Inside a brake's hollow adjusting spindle, a return spring needs a fixed abutment at its front end. The abutment is mounted on the end of a fixed rod, and that end face is the datum; lengths run forward.

The rod is 14 mm thick and has an M8 thread 19 mm deep. The spindle slides on it with a 14 mm hole in its floor. At rest the floor's front is 6.2 mm behind the datum; it moves forward 4.2 mm in use and must never leave the rod. The spring has a 21 mm inside and 29 mm outside diameter, stands on that floor and must be 50 mm long at rest. It pushes with 380 N, rising to 485 N. The spindle's bore is 34 mm, and a wall ahead can come as near as 53.4 mm.

Assembly is from the front, down the bore. The space is greased. Make 200,000 a year.

One headed screw does both jobs, abutment and stop. The spring's length puts the underside of the head 50 - 6.2 = 43.8 mm ahead of the rod. The head is 30 mm across, which covers the spring's 29 mm and leaves 2 mm all round in the bore. It is 6 mm thick, so it ends at 49.8 mm, clear of the wall.

The neck is 18 mm thick. It fits inside the spring with 1.5 mm all round, and its shoulder is wider than the spindle's 14 mm hole. The spindle therefore meets it 2 mm after its working stroke and can't come off.

At 485 N the M8 thread, 16 mm long, sees only about 13 MPa, so soft C10C is enough. That suits cold heading, with the thread rolled and ending one pitch short of the shoulder. That plain 1.25 mm is 7.2 mm thick and won't enter the rod's thread, which is about 6.6 mm inside, so in a hole threaded right to its mouth the shoulder would stop up to 1.25 mm short of the rod. The rod's designer is therefore asked for a counterbore 8.5 mm wide and 4 mm deep at the mouth of the hole, which also clears the shallow last turns where a rolled thread runs out; 12 mm of thread still engage. An 8 mm hexagon socket in the head can be reached down the bore. The spindle turns as it adjusts, and when wound back it can drag the spring and the head round and unscrew them, so the thread is fitted free of grease and with thread locker.

The model, in OpenSCAD:

```openscad
// Spring screw.

$fn = 96;
eps = 0.01;

ECCENTRIC = 5;
SWING = 25;
STROKE = 2 * ECCENTRIC * sin(SWING);
RETURN_L = 50;
OVERTRAVEL = 2;

SCREW_D = 8;
SCREW_PITCH = 1.25;
SCREW_L = 16;
SCREW_R = 9;
SCREW_HEAD_R = 15;
SCREW_KEY = 8;
SCREW_NECK = RETURN_L - STROKE - OVERTRAVEL;
SCREW_TOP = SCREW_NECK + 6;
SCREW_BLANK = SCREW_D - 0.65 * SCREW_PITCH; // plain under the shoulder; it lies in the rod's counterbore, 8.5 wide and 4 deep
SCREW_FILLET = 1;

module screw() {
    rotate_extrude()
        polygon(concat(
            [
                [0, -SCREW_L], [SCREW_D / 2, -SCREW_L], [SCREW_D / 2, -SCREW_PITCH],
                [SCREW_BLANK / 2, -SCREW_PITCH], [SCREW_BLANK / 2, 0], [SCREW_R, 0],
                [SCREW_R, SCREW_NECK], [SCREW_HEAD_R, SCREW_NECK]
            ],
            [for (a = [0 : 360 / $fn : 90])
                [SCREW_HEAD_R - SCREW_FILLET + SCREW_FILLET * cos(a),
                 SCREW_TOP - SCREW_FILLET + SCREW_FILLET * sin(a)]],
            [[0, SCREW_TOP]]
        ));
}

module key() {
    translate([0, 0, SCREW_TOP - SCREW_KEY])
        cylinder(d = SCREW_KEY / cos(30), h = SCREW_KEY + eps, $fn = 6);
}

difference() {
    screw();
    key();
}
```
